In an actuator's gearbox, the motor's pinion drives this wheel, which turns a smaller gear on the same axis. Datum: the smaller gear's shoulder; z runs forward.
- Motor pinion: 11 teeth, module 1, 20°, profile shift +0.35, from z 3.2 to 11.7; axes 35.5 mm apart.
- Seat on the smaller gear: 16.03 mm across, 7.9 mm long with a 0.5 mm chamfer. It passes on 2.2 N m at worst, at 513 rpm, both ways.
- A clutch turns about an axis 42 mm away, opposite the motor: 67 mm across up to z −0.9, 50 mm up to z 3.2, then 21 mm.
- A fixed boss and shim, up to 15 mm across, come back along the wheel's own axis to z 8.2.
- Nothing may pass z 11.9. Axial float is ±0.25 mm.
- Grease, −25 to 65 °C; 8,000 a year.

With 35.5 mm between axes and 11 teeth on the pinion, the wheel gets 2 × 35.5 − 11 = 60. Its profile shift of −0.35 balances the pinion's +0.35, so the centre distance stays standard.

The load is light: 2.2 N m / 30 mm = 73 N on teeth 6.5 mm wide. Pressed and sintered steel carries that, and the press forms teeth, hub and recess in one stroke, with no undercuts. The wheel is then hardened, and its bore ground.

Two neighbours shape the section. The clutch's flange reaches under the wheel, so a 24 mm hub, 3.9 mm long, sets the toothed disc forward, 0.7 mm clear of it in mid-float. At 61.3 mm across, the teeth also pass the clutch's 21 mm neck by 0.85 mm. In front, a 20 mm recess, 2.6 mm deep, makes room for the fixed boss and its shim. Hub and disc together still leave 7.8 mm of bore for the seat.

The model, in CadQuery:

```python
"""Cluster wheel."""

import math
import cadquery as cq

MODULE, PRESSURE_ANGLE, BACKLASH, SHIFT = 1, 20, 0.06, 0.35
WHEEL_TEETH = 60
WHEEL_L, WHEEL_W, WHEEL_HUB_D, WHEEL_BORE, WHEEL_RECESS_D, WHEEL_RECESS = 10.4, 6.5, 24, 16, 20, 2.6


def polar(r, degrees):
    return cq.Vector(r * math.cos(math.radians(degrees)), r * math.sin(math.radians(degrees)))


def teeth(count, shift=0, turn=0):
    """Involute spur teeth; the first points along x, turned by so many degrees."""
    pitch_r, alpha = MODULE * count / 2, math.radians(PRESSURE_ANGLE)
    base, tip, root = pitch_r * math.cos(alpha), pitch_r + MODULE * (1 + shift), pitch_r - MODULE * (1.25 - shift)
    thick = MODULE * (math.pi / 2 + 2 * shift * math.tan(alpha)) - BACKLASH

    def half(r):
        a = math.acos(min(base / r, 1))
        return math.degrees(thick / 2 / pitch_r + math.tan(alpha) - alpha - math.tan(a) + a)

    foot = root + 0.3 * MODULE
    middle = (max(base, foot) + tip) / 2
    blend = half(foot) + math.degrees(0.25 * MODULE / root)
    tooth = []
    for side in (1, -1):
        flank = cq.Edge.makeThreePointArc(*[polar(r, side * half(r)) for r in (tip, middle, foot)])
        fillet = cq.Edge.makeTangentArc(flank.endPoint(), flank.tangentAt(1), polar(root, side * blend))
        tooth += [flank, fillet]
    tooth.append(cq.Edge.makeThreePointArc(polar(tip, half(tip)), polar(tip, 0), polar(tip, -half(tip))))
    tooth.append(
        cq.Edge.makeThreePointArc(polar(root, 360 / count - blend), polar(root, 180 / count), polar(root, blend))
    )
    turns = [cq.Location((0, 0, 0), (0, 0, 1), turn + 360 * i / count) for i in range(count)]
    return cq.Wire.assembleEdges([edge.moved(place) for place in turns for edge in tooth])


profile = teeth(WHEEL_TEETH, -SHIFT, 90 + 180 / WHEEL_TEETH)
gear = cq.Workplane(obj=cq.Solid.extrudeLinear(profile, [], cq.Vector(0, 0, WHEEL_W))).translate(
    (0, 0, WHEEL_L - WHEEL_W)
)

# bore and tapered recess
floor_r = WHEEL_RECESS_D / 2 - WHEEL_RECESS * math.tan(math.radians(10))
bore = (
    cq.Workplane("XZ")
    .polyline([
        (0, 0),
        (WHEEL_BORE / 2, 0),
        (WHEEL_BORE / 2, WHEEL_L - WHEEL_RECESS),
        (floor_r, WHEEL_L - WHEEL_RECESS),
        (WHEEL_RECESS_D / 2, WHEEL_L),
        (0, WHEEL_L),
    ])
    .close()
    .revolve(360, (0, 0, 0), (0, 1, 0))
)

wheel = cq.Workplane("XY").circle(WHEEL_HUB_D / 2).extrude(WHEEL_L - WHEEL_W).union(gear).cut(bore)

result = wheel
```
